One side of a carriage's guide is adjustable, and these strips stand between its two plastic guide bars and the set screws, one above and one below. Datum: the carriage's mid-plane and the bars' centre height.

- Bars: their backs have 45 degree flanks whose planes would meet 21.5 mm out.
- Carriage groove: 6.8 mm high, floor 22.2 mm out, mouth 18.7 mm out, 102 mm long, closed at both ends.
- Four M4 set screws with flat tips come through the floor at centre height, 30 mm apart.
- Turning the screws must take up play sideways and in height together, by up to 0.8 mm.
- Side load: 590 N, carried where the bars lie: end to end, from 12 mm either side of mid-length out to the groove's ends.
- 20,000 a year.

One screw movement has to close play in two directions, which is what a wedge does. Each strip has a 45 degree face on the bar and a flat face on the top or bottom of the groove. When the screws push inward, the strips slide on the bars' flanks and spread until they touch top and bottom of the groove.

The section is about 3 x 3 mm. The two strips leave 0.8 mm between them, so a flat screw tip bears on both. Their backs start 0.4 mm off the groove's floor, which gives room to slacken.

In aluminium 6061-T6 the strip spreads four screw points, about 148 N each under side load, along the softer bars. The section is constant, so it is extruded, sawn to 101.6 mm for 0.2 mm of freedom at each end, and tumbled to take off burrs.

CAD program (build123d, mm):

```python
"""Backing strip."""

from build123d import *

BAR_SEAT_Y = 21.5
BAR_GROOVE_H = 6.8
BACKING_TIP_Y = 18.8
BACKING_Y = 21.8
BACKING_GAP = 0.8
BACKING_L = 101.6


def outline(corners, r=0):
    """A closed outline through corners (u, v) or (u, v, radius); r rounds those that name no radius."""
    points = [c[:2] for c in corners]
    clockwise = sum(a[0] * b[1] - b[0] * a[1] for a, b in zip(points, points[1:] + points[:1])) < 0
    with BuildSketch(mode=Mode.PRIVATE) as sketch:
        Polygon(*(points[::-1] if clockwise else points), align=None)
        for u, v, *own in corners:
            if radius := own[0] if own else r:
                fillet(sketch.vertices().sort_by_distance((u, v, 0))[0], radius)
    return sketch.sketch


def across(x):
    """The plane square to the strip at x; its coordinates are y and z."""
    return Plane.YZ.offset(x)


def backing_strip_section():
    """The upper strip, y out from the carriage's mid-plane and z up from the bars' centre height: a wedge between the bars' backs and the groove's top. The lower one is the same, turned over."""
    wall, inner = BAR_GROOVE_H / 2, BACKING_GAP / 2
    return outline([(BACKING_TIP_Y, BAR_SEAT_Y - BACKING_TIP_Y), (BAR_SEAT_Y - inner, inner), (BACKING_Y, inner), (BACKING_Y, wall, 0.4), (BACKING_TIP_Y, wall)])


with BuildPart() as strip:
    extrude(across(0) * backing_strip_section(), BACKING_L / 2, both=True)

result = strip.part
```
